Design the face of a blanking panel that closes two units of a 19-inch rack: 482.6 mm wide, in a room 88.9 mm high, 30,000 a year, 0.54 kg at most with a black finish. Measured from its centre, it must hang by 9.5 mm square holes at 232.55 mm to each side and 22.225 mm up and down, in posts 1.5 to 2.5 mm thick whose edges may stand only 224.65 mm out; it also carries two latches with bodies 14.4 mm high and 12.5 mm long, whose outer ends rest 218.5 mm out, slide at least 4.3 mm inward and grip a finished sheet of up to 1.5 mm. It may bow 2 mm under 50 N at the middle and takes a 50 N pull at each latch, and the shop buys standard gauges and has forming tools that cannot cut.

Bow decides the section. Flat 1.21 mm steel would bow 35 mm under 50 N; flanges 12 mm deep along both long edges cut that to about 0.4 mm. The next common gauge, 1.52 mm, weighs about 0.6 kg, so I stay at 1.21 mm.

The flanges stop at 216.3 mm from the centre, clear of the posts, with a round-ended notch that keeps the fold from tearing the flat ear.

Four bridges pushed out of the ears enter the holes. At 8.6 mm wide plus coat, they let the panel drop 0.35 mm, less than its 0.4 mm gap to a neighbour. A rise of 2.8 mm stretches the steel 19.9%, which DC01 bears. Their slits are punched before forming, 1.25 mm wide to suit the sheet.

Windows of 17.2 × 14.9 mm give each latch 4.7 mm of travel before coating and 0.25 mm a side.

The sheet is blanked from coil, formed in one die and powder coated.

CAD program (CadQuery, mm):

```python
"""Panel."""

import math
import cadquery as cq

UNIT = 44.45
PANEL_L = 482.6
COAT = 0.1  # room for the powder on each face
PANEL_H = 2 * UNIT - 0.8 - 2 * COAT
HOLE_SPAN = 465.1
SHEET = 1.21  # 18 gauge
BEND_R, CORNER_R = 1.2, 2
EAR, NOTCH_W, NOTCH_DEPTH = 21, 4, 3.5
FLANGE_L = PANEL_L - 2 * (EAR + NOTCH_W)
FLANGE_H, EDGE_R = 12, 1
BRIDGE_W, BRIDGE_SLOPE = 8.6, 45  # the bridges enter the middle square hole of each unit
BRIDGE_H, CROWN_R, ROOT_R = 2.8, 1.6, 2  # low enough to stretch the steel by less than 20%
SLIT_W, SLIT_L = 1.25, 11  # the slits beside them are punched first, and so are as wide as the sheet is thick
WINDOW_X = 218.5  # outer edge of the latch window
WINDOW_L, WINDOW_W, WINDOW_R = 17.2, 14.9, 0.6
WINDOW_PITCH = 2 * WINDOW_X - WINDOW_L


def on_arc(x, y, radius, angle):
    """The point at an angle in degrees on the circle around (x, y)."""
    return x + radius * math.cos(math.radians(angle)), y + radius * math.sin(math.radians(angle))


slope, radii = math.radians(BRIDGE_SLOPE), CROWN_R + SHEET + ROOT_R
foot = radii * math.sin(slope) + (BRIDGE_H - radii * (1 - math.cos(slope))) / math.tan(slope)
bend_out = BEND_R + SHEET

# Face with its ears, latch windows and slits
windows = (
    cq.Workplane("XY")
    .rarray(WINDOW_PITCH, 1, 2, 1)
    .rect(WINDOW_L, WINDOW_W)
    .extrude(SHEET)
    .edges("|Z")
    .fillet(WINDOW_R)
)
slits = [
    (x * HOLE_SPAN / 2, y * UNIT / 2 + side * (BRIDGE_W + SLIT_W) / 2)
    for x in (-1, 1)
    for y in (-1, 1)
    for side in (-1, 1)
]
panel = (
    cq.Workplane("XY")
    .rect(PANEL_L, PANEL_H)
    .extrude(SHEET)
    .edges("|Z")
    .fillet(CORNER_R)
    .rarray(1, PANEL_H, 1, 2)
    .rect(FLANGE_L + NOTCH_W, 2 * bend_out)
    .cutThruAll()
    .cut(windows)
    .pushPoints(slits)
    .slot2D(SLIT_L, SLIT_W)
    .cutThruAll()
)

# Flanges, with a relief notch at each end
bend_y = PANEL_H / 2 - bend_out
flanges = (
    cq.Workplane("YZ")
    .moveTo(bend_y, 0)
    .threePointArc(on_arc(bend_y, bend_out, bend_out, 315), (PANEL_H / 2, bend_out))
    .lineTo(PANEL_H / 2, FLANGE_H)
    .lineTo(PANEL_H / 2 - SHEET, FLANGE_H)
    .lineTo(PANEL_H / 2 - SHEET, bend_out)
    .threePointArc(on_arc(bend_y, bend_out, BEND_R, 315), (bend_y, SHEET))
    .close()
    .extrude((FLANGE_L + NOTCH_W) / 2, both=True)
    .mirror("XZ", union=True)
)
panel = (
    panel.union(flanges)
    .rarray(FLANGE_L + NOTCH_W, PANEL_H, 2, 2)
    .slot2D(2 * NOTCH_DEPTH, NOTCH_W, 90)
    .cutThruAll()
    .edges("|Y and >Z")
    .fillet(EDGE_R)
    .edges("|Z")
    .filter(
        lambda edge: math.isclose(abs(edge.Center().x), PANEL_L / 2 - EAR, abs_tol=1e-4)
        and math.isclose(abs(edge.Center().y), PANEL_H / 2, abs_tol=1e-4)
    )
    .fillet(EDGE_R)
)

# Bridges, pushed rearward between the slits
root_z, crown_z = SHEET + ROOT_R, BRIDGE_H - CROWN_R
bridge = (
    cq.Workplane("XZ")
    .moveTo(-foot, 0)
    .threePointArc(
        on_arc(-foot, root_z, SHEET + ROOT_R, 270 + BRIDGE_SLOPE / 2),
        on_arc(-foot, root_z, SHEET + ROOT_R, 270 + BRIDGE_SLOPE),
    )
    .lineTo(*on_arc(0, crown_z, CROWN_R, 90 + BRIDGE_SLOPE))
    .threePointArc((0, BRIDGE_H), on_arc(0, crown_z, CROWN_R, 90 - BRIDGE_SLOPE))
    .lineTo(*on_arc(foot, root_z, SHEET + ROOT_R, 270 - BRIDGE_SLOPE))
    .threePointArc(on_arc(foot, root_z, SHEET + ROOT_R, 270 - BRIDGE_SLOPE / 2), (foot, 0))
    .lineTo(foot, SHEET)
    .threePointArc(
        on_arc(foot, root_z, ROOT_R, 270 - BRIDGE_SLOPE / 2),
        on_arc(foot, root_z, ROOT_R, 270 - BRIDGE_SLOPE),
    )
    .lineTo(*on_arc(0, crown_z, CROWN_R + SHEET, 90 - BRIDGE_SLOPE))
    .threePointArc((0, BRIDGE_H + SHEET), on_arc(0, crown_z, CROWN_R + SHEET, 90 + BRIDGE_SLOPE))
    .lineTo(*on_arc(-foot, root_z, ROOT_R, 270 + BRIDGE_SLOPE))
    .threePointArc(on_arc(-foot, root_z, ROOT_R, 270 + BRIDGE_SLOPE / 2), (-foot, SHEET))
    .close()
    .extrude(BRIDGE_W / 2, both=True)
)
bridges = (
    cq.Workplane("XY")
    .rarray(HOLE_SPAN, UNIT, 2, 2)
    .eachpoint(lambda location: bridge.val().moved(location))
)
panel = (
    panel.rarray(HOLE_SPAN, UNIT, 2, 2)
    .rect(2 * foot, BRIDGE_W)
    .cutThruAll()
    .union(bridges)
)

result = panel
```
